A flat three-core lead leaves a small splash-proof housing through its end wall. We need the piece that seals it there and keeps a 20 N tug away from the solder joints.

Take the lead's axis at the wall's outer face as datum. The lead is three 1.5 mm cores side by side, 4.5 mm wide, PVC insulated. The notch in the wall is 6.0 mm wide and 2.6 mm high, centred on the lead, and the wall is 1.5 mm thick there. The notch lies across the seam between two housing parts, so the piece can be laid in before they close. A thin lip and a soft gasket cord close its top; sides and bottom are rigid. Inside the wall there is room 8.2 mm wide and 2.2 mm deep. Outside, 10 mm is free.

The lead is bent often, in mud and rain. Yearly need: 100,000.

Water can creep between three round cores and any loose grommet. Moulding the boot over the lead in TPU closes those gaps, and the TPU fuses with the insulation, so a pull on the cores passes into the boot.

The neck is 6.2 x 2.8 mm, 0.1 mm larger a side than the notch, so the closing housing squeezes it. Behind the wall an inner flange of 7.8 x 3.6 mm, 1.1 thick, takes the tug. It bears on the rigid sides and bottom over about 8 mm²: 20 N gives 2.5 MPa.

Outside, a 7.8 x 4.2 mm flange, 1.4 thick, covers the notch's edges. From it a nose 4 mm long tapers at 4 degrees a side, so the lead bends gradually and not at the wall. In all it stands out 5.4 mm.

The lead lies in the mould's parting as an insert, and the gate is on the inner flange, out of sight.

CAD program (FreeCAD, mm):

```python
"""Cable boot. Moulded onto the lead, whose insulation it fuses with: it seals the cores and leads their pull into the case's wall.

Its axis is Z, from the end wall of the case outward."""

import math

import FreeCAD as App
import Part
from FreeCAD import Vector

BOTTOM_SEAM_Z = 5.3
LEAD_IN = 0.3
BREAK = 0.1
TONGUE_H = 0.7
TONGUE_Z = BOTTOM_SEAM_Z + TONGUE_H
BOOT_WALL = 1.5
LEAD_Z, LEAD_WIRE, LEAD_WEB = 4.7, 1.5, 0.5
FLANGE, FLANGE_T = (7.8, 4.2), 1.4
NOSE, NOSE_L, NOSE_TAPER, BOOT_R = (6.2, 3.2), 4.0, 4, 0.8
NOTCH_W, NOTCH_H, NECK_SQUEEZE, INNER_FLANGE_T = 6.0, 2 * (TONGUE_Z - LEAD_Z), 0.1, 1.1


def rounded_rectangle(width, height, radius, z):
    """A wire centred on the Z axis, at height z."""
    x, y = width / 2 - radius, height / 2 - radius
    corners = [(x, y), (-x, y), (-x, -y), (x, -y)]
    arcs = []
    for i, (cx, cy) in enumerate(corners):
        circle = Part.Circle(Vector(cx, cy, z), Vector(0, 0, 1), radius)
        arcs.append(Part.Arc(circle, i * math.pi / 2, (i + 1) * math.pi / 2).toShape())
    edges = []
    for i, arc in enumerate(arcs):
        start = arc.Vertexes[-1].Point
        end = arcs[(i + 1) % 4].Vertexes[0].Point
        edges += [arc, Part.LineSegment(start, end).toShape()]
    return Part.Wire(edges)


def lead_section(z):
    """The flat lead: three cores and the webs between them."""
    r, h = LEAD_WIRE / 2, LEAD_WEB / 2
    dx = math.sqrt(r**2 - h**2)  # from a core's centre to the web's corner
    inner = LEAD_WIRE - dx

    def line(x1, y1, x2, y2):
        return Part.LineSegment(Vector(x1, y1, z), Vector(x2, y2, z)).toShape()

    def arc(x1, y1, x2, y2, x3, y3):
        return Part.Arc(Vector(x1, y1, z), Vector(x2, y2, z), Vector(x3, y3, z)).toShape()

    return Part.Face(Part.Wire([
        arc(inner, -h, LEAD_WIRE + r, 0, inner, h),
        line(inner, h, dx, h),
        arc(dx, h, 0, r, -dx, h),
        line(-dx, h, -inner, h),
        arc(-inner, h, -LEAD_WIRE - r, 0, -inner, -h),
        line(-inner, -h, -dx, -h),
        arc(-dx, -h, 0, -r, dx, -h),
        line(dx, -h, inner, -h),
    ]))


boot = Part.Face(rounded_rectangle(*FLANGE, BOOT_R, 0)).extrude(Vector(0, 0, FLANGE_T))
top_edges = [e for e in boot.Edges if e.CenterOfMass.z > FLANGE_T - 0.01]
boot = boot.makeFillet(BOOT_R / 2 + BREAK, top_edges)

inset = NOSE_L * math.tan(math.radians(NOSE_TAPER))
nose = Part.makeLoft([
    rounded_rectangle(*NOSE, BOOT_R, FLANGE_T),
    rounded_rectangle(NOSE[0] - 2 * inset, NOSE[1] - 2 * inset, BOOT_R - inset, FLANGE_T + NOSE_L),
], True, True)

# neck, squeezed in the notch
neck_w, neck_h = NOTCH_W + 2 * NECK_SQUEEZE, NOTCH_H + 2 * NECK_SQUEEZE
neck = Part.makeBox(neck_w, neck_h, BOOT_WALL, Vector(-neck_w / 2, -neck_h / 2, -BOOT_WALL))

inner_flange = Part.Face(
    rounded_rectangle(FLANGE[0], FLANGE[1] - 2 * LEAD_IN, BOOT_R, -BOOT_WALL)
).extrude(Vector(0, 0, -INNER_FLANGE_T))

boot = boot.fuse(nose).fuse(neck).fuse(inner_flange).removeSplitter()

lead_l = FLANGE_T + NOSE_L
lead = lead_section(-lead_l).extrude(Vector(0, 0, 2 * lead_l))
boot = boot.cut(lead).removeSplitter()

result = boot
Part.show(result)
```
